Between the motor and the gears of a drive built into a conveyor roller, this shield carries the rotor's front bearing and keeps the rotor centred in its stator with an air gap of only 0.2 mm. Taking its motor-side face as zero, it sits in a 42 mm housing seat against a 41.2 mm step, and the bearing, 19 mm outside with a 12.9 mm inner ring, lies from 0 to 5 mm; it comes in from the motor side with the rotor and must slide, because a spring at the far end pushes the rotor toward the gears until this bearing meets a stop. At 11 mm a ring gear and a 27.4 mm thrust washer bear on the gear side, the winding ends 3 mm before the zero face, and 20,000 shields are needed a year.

The 0.2 mm air gap depends on how true the bearing sits to the housing. I die cast the shield in A380 for its shape, then turn the rim and the bearing seat true to each other.

The rim is 42.05 mm, so it presses 0.05 mm tight into the housing over 6 mm of its length; the rest is stepped back. The bearing seat is 19.01 mm and lets the bearing slide. Its shoulder, 5 mm in, is the stop for the whole rotor. The opening in it is 15 mm, which clears the turning inner ring by about 1 mm.

The ring gear and washer need a flat face, so the 2.5 mm web lies on the gear side. Everything else opens toward the motor: the bearing boss, the rim and six 2.2 mm ribs that tie them together. The pockets between them carry draft and leave the die in one direction. A chamfer at the mouth of the seat leads the bearing in.

The part in build123d (millimetres):

```python
"""Front shield. The front bearing slides into it, so that the wave washer can push the rotor up to its shoulder."""

from collections import namedtuple
from math import radians, tan
from build123d import *

PRESS = 0.05
BORE_SLIP = 0.01
WALL = 2.5
RIB = 2.2
RIBS = 6
ROUND = 1
RIB_ROUND = 0.8
DRAFT = 3
CHAMFER, LEAD, LEAD_DROP = 0.5, 1, 0.3
Bearing = namedtuple("Bearing", "name bore d width ring")
CABLE_BEARING = Bearing("ball bearing 6001-2RS C3", 12, 28, 8, 17.1)
REAR_BEARING = Bearing("BEARING 696", 6, 15, 5, 8.9)
FRONT_BEARING = Bearing("BEARING 6800", 10, 19, 5, 12.9)
BEARING_AT = 1
SHOULDER = 2
SOCKET_L = 11
FRONT_SEAT = 42
GRIP_L = 4.5
LEAD_ROOM = 11
WAVE_ROOM = 1
STACK_L = 40
OVERHANG = 13
COIL_CLEAR = 3
NECK_L = 6.5
WASHER_T = 0.5
REAR_SHIELD_AT = BEARING_AT + CABLE_BEARING.width
WAVE_AT = REAR_SHIELD_AT + SOCKET_L + LEAD_ROOM
ROTOR_AT = WAVE_AT + WAVE_ROOM
STACK_AT = ROTOR_AT + REAR_BEARING.width + COIL_CLEAR + OVERHANG
FRONT_SHIELD_AT = STACK_AT + STACK_L + OVERHANG + COIL_CLEAR
RING_AT = FRONT_SHIELD_AT + FRONT_BEARING.width + NECK_L - WASHER_T
FRONT_SHIELD_L = RING_AT - FRONT_SHIELD_AT


def lean(height, angle=DRAFT):
    return height * tan(radians(angle))


def half_section(*corners):
    """The face to revolve about z: corners (r, z), or (r, z, fillet)."""
    with BuildSketch() as section:
        with BuildLine():
            Polyline([c[:2] for c in corners], close=True)
        make_face()
        for r, z, radius in (c for c in corners if len(c) == 3):
            fillet(section.vertices().sort_by_distance((r, z, 0))[0], radius)
    return Plane.XZ * section.sketch


def ribs(bore, rim_d, floor, height):
    """Drafted ribs from the wall round a bore to a casting's rim."""
    inner, outer = (bore + WALL) / 2, (rim_d - WALL) / 2
    with BuildPart() as star:
        with BuildSketch(Plane.XY.offset(floor)):
            with PolarLocations((inner + outer) / 2, RIBS, 180 / RIBS):
                Rectangle(outer - inner, RIB)
        extrude(amount=height, taper=DRAFT)
    return star.part


rim, seat, top, floor = (FRONT_SEAT + PRESS) / 2, (FRONT_BEARING.d + BORE_SLIP) / 2, FRONT_SHIELD_L, FRONT_SHIELD_L - WALL
band, grip = top - GRIP_L, rim - LEAD_DROP
with BuildPart() as shield:
    revolve(half_section(
        (seat - SHOULDER, top), (seat - SHOULDER, FRONT_BEARING.width), (seat, FRONT_BEARING.width), (seat, CHAMFER), (seat + CHAMFER, 0),
        (seat + WALL, 0), (seat + WALL + lean(floor), floor, ROUND), (rim - WALL - lean(floor), floor, ROUND), (rim - WALL, 0),
        (rim - LEAD_DROP / 2, 0), (rim, LEAD / 2), (rim, band), (grip, band), (grip - lean(GRIP_L), top)))
    add(ribs(FRONT_BEARING.d, FRONT_SEAT, floor, LEAD - floor))
    fillet(shield.edges(Select.NEW), RIB_ROUND)

result = shield.part
```
